- Carries a robot's neck actuator between the two side plates of its torso.
- Datum: the common axis of the two shoulder drives, at the robot's middle plane.
- Side plates: inner faces 71 mm to each side. Countersunk M4 holes 23.5 up, at 28 ahead, 27.5 behind and 37.5 behind.
- Shoulder drives: 54 mm across, from 25 mm off the middle outward. They are fitted before this part, which comes down from above.
- Neck actuator: hangs on an upright axis 5.5 ahead. Case 44 across, its top face 26.5 up, with four M2.5 threads on a 36 circle. The output, 26 across, rises through to 30.5 up, where the turning neck begins.
- The head's cables and their plugs pass up behind the actuator.
- Load: a fall puts 1 kN rearward on the face, 150 up.
- 1,000 a year.

The shoulder drives reach 27 mm up, higher than the actuator's mounting face, so a plain plate can't cross them. Two bars do, one ahead of the drives and one behind, with the actuator's seat between them. The bars start 23 mm from the drives' axis; at the bridge's underside the drives are 20.6 wide to each side, which leaves 2.4. The seat's sides are 2.5 mm thick and pass the drives' backs by 0.4.

It is milled from 12 mm plate, which leaves 4 mm of metal above and below the M4 threads in its ends. The front bar grows from 9 mm wide at the plates to 16 at the seat, where it bends most. The actuator lies in a 44.2 mm bore under a 3 mm wall. A 24 x 11 window behind it passes the plugs.

The fall is estimated to stress it to 210 MPa, still to be tested, where 6061-T6 yields at about 240.

The part in build123d (millimetres):

```python
"""Neck bridge."""

import math
from collections import namedtuple
from functools import cache
from build123d import *

NECK_Y = -5.5
NECK_YAW_Z = 762.5
X, Y, Z = Vector(1, 0, 0), Vector(0, 1, 0), Vector(0, 0, 1)
WAY = {"x": X, "y": Y, "z": Z}


def across(axis, at):
    """The sketch plane square to an axis. Its coordinates are y, z for "x"; x, z for "y"; x, y for "z"."""
    return Plane(WAY[axis] * at, Y if axis == "x" else X, -Y if axis == "y" else WAY[axis])


def polar(radius, angle, u=0.0, v=0.0):
    return u + radius * math.cos(math.radians(angle)), v + radius * math.sin(math.radians(angle))


def circle(d, u=0.0, v=0.0):
    return Face(Wire([Edge.make_circle(d / 2, Plane((u, v, 0)))]))


def closed(bends):
    """A face from bends (start, middle, end) with straight lines between them; a sharp corner has no middle."""
    edges = []
    for (start, middle, end), following in zip(bends, bends[1:] + bends[:1]):
        if middle is not None:
            edges.append(Edge.make_three_point_arc(start, middle, end))
        if (following[0] - end).length > 1e-5:
            edges.append(Edge.make_line(end, following[0]))
    face = Face(Wire(edges))
    return face if face.normal_at().Z > 0 else -face


def outline(*corners):
    """A polygon of corners (u, v) or (u, v, radius)."""
    points, bends = [Vector(c[0], c[1]) for c in corners], []
    for k, (corner, p) in enumerate(zip(corners, points)):
        if len(corner) < 3 or not corner[2]:
            bends.append((p, None, p))
            continue
        a, b = (points[k - 1] - p).normalized(), (points[(k + 1) % len(points)] - p).normalized()
        half = math.acos(a.dot(b)) / 2
        reach = corner[2] / math.tan(half)
        bends.append((p + a * reach, p + (a + b).normalized() * corner[2] * (1 / math.sin(half) - 1), p + b * reach))
    return closed(bends)


def oblong(u0, u1, v0, v1, r=0.0):
    return outline((u0, v0, r), (u1, v0, r), (u1, v1, r), (u0, v1, r))


def with_mirror(half):
    return [*half, *[(-c[0], *c[1:]) for c in half[::-1]]]


def both_halves(half):
    return outline(*with_mirror(half))


def lathe(corners, at=(0, 0, 0), along=Z):
    """A solid of revolution from corners (radius, height) or (radius, height, fillet) about the line through at."""
    return Plane(at, z_dir=along).location * Solid.revolve(Plane.XZ * outline(*corners), 360, Axis.Z)


def pad(sketch, axis, a, b, mode=Mode.ADD):
    extrude(across(axis, a) * sketch, b - a, dir=WAY[axis], mode=mode)


def pocket(sketch, axis, a, b):
    pad(sketch, axis, a, b, Mode.SUBTRACT)


Hole = namedtuple("Hole", "at along d depth thread sink well fit blind", defaults=(0, 0, None, False, False))
PITCH = {2: 0.4, 2.5: 0.45, 3: 0.5, 4: 0.7, 5: 0.8}
CLEARANCE = {2: 2.4, 2.5: 2.9, 3: 3.4, 4: 4.5, 5: 5.5}
COUNTERSINK = 2.24  # ISO 10642 head, in diameters
LEAD_IN = 0.5  # the chamfer at the mouth of a seat
DRILL_POINT = 0.3  # length of a drill's point, in diameters


def sunk(at, along, m, depth):
    return Hole(Vector(at), Vector(along), CLEARANCE[m], depth, sink=round(COUNTERSINK * m, 2))


def tapped(at, along, m, length, through=False):
    return Hole(Vector(at), Vector(along), m, length if through else length + 2 * PITCH[m], thread=length, blind=not through)


def lead_in(at, along, d):
    return Hole(Vector(at), Vector(along), d, LEAD_IN, sink=d + 2 * LEAD_IN)


def hole_solid(h):
    r = h.d / 2
    if h.well:
        corners = [(0, -0.01), (h.well[0] / 2, -0.01), (h.well[0] / 2, h.well[1]), (r, h.well[1])]
    elif h.sink:
        corners = [(0, -0.01), (h.sink / 2 + 0.01, -0.01), (r, h.sink / 2 - r)]
    else:
        corners = [(0, -0.01), (r, -0.01)]
    if h.thread and h.blind:
        core = r - PITCH[h.d] / 2
        corners, r = corners + [(r, h.thread), (core, h.thread)], core
    return lathe(corners + ([(r, h.depth), (0, h.depth + 2 * r * DRILL_POINT)] if h.blind else [(r, h.depth + 0.01), (0, h.depth + 0.01)]), h.at, h.along)


def drill(holes):
    if holes:
        add([hole_solid(h) for h in holes], mode=Mode.SUBTRACT, clean=False)


def seat(at, out, up):
    """Where a drive sits: the middle of its output face, the way that face looks, and the way its dowel or its cable port lies."""
    return Plane(at, Vector(up).cross(Vector(out)), out)


def bolt_circle(plane, d, count, first, height=0.0):
    return [plane.from_local_coords((*polar(d / 2, first + k * 360 / count), height)) for k in range(count)]


FRONT_WALL, RUN_GAP = 3, 1  # the wall that a drive is screwed to, and the gap between it and the next link
SEAT_PLAY = 0.2
SERVO_D = 44
SERVO_FLANGE_D = 26
SERVO_MOUNT_D = 36


def servo_mount_holes(plane):
    return [sunk(p, -plane.z_dir, 2.5, FRONT_WALL) for p in bolt_circle(plane, SERVO_MOUNT_D, 4, 45, -RUN_GAP)]


FRAME_X = 77
FRAME_T = 6
NECK_SEAT = seat((0, NECK_Y, NECK_YAW_Z), Z, Y)
BRIDGE_SCREW_Y = (-28, 27.5, 37.5)
BRIDGE_T = 12
BRIDGE_Z = NECK_YAW_Z - RUN_GAP - BRIDGE_T / 2
NECK_BRIDGE_HOLES = [*servo_mount_holes(NECK_SEAT), *[tapped((s * (FRAME_X - FRAME_T), y, BRIDGE_Z), -X * s, 4, 11.5) for s in (1, -1) for y in BRIDGE_SCREW_Y],
                     lead_in((0, NECK_Y, BRIDGE_Z - BRIDGE_T / 2), Z, SERVO_D + SEAT_PLAY)]


@cache
def make_neck_bridge(holes=True):
    """Two bars, ahead of the shoulder drives and behind them, carry the seat of the neck between them. The drives' axis lies at y = 0, z = 732; ahead is -y."""
    x, top, waist, gap = FRAME_X - FRAME_T, NECK_YAW_Z - RUN_GAP, SERVO_D / 2 + 2.6, 23
    with BuildPart() as part:
        pad(both_halves([(x, 42), (x, gap), (waist, gap, 3.2), (waist, -gap, 3.2), (x, -gap), (x, -32), (waist, -39, 20)]), "z", top - BRIDGE_T, top)
        pocket(circle(SERVO_D + SEAT_PLAY, 0, NECK_Y), "z", top - BRIDGE_T, top - FRONT_WALL)
        pocket(circle(SERVO_FLANGE_D + 2, 0, NECK_Y), "z", top - BRIDGE_T, top)
        pocket(oblong(-12, 12, gap, gap + 11, 4.5), "z", top - BRIDGE_T, top)  # it passes the plugs of the head's cables
        drill(NECK_BRIDGE_HOLES if holes else ())
    return part.part


result = make_neck_bridge()
```
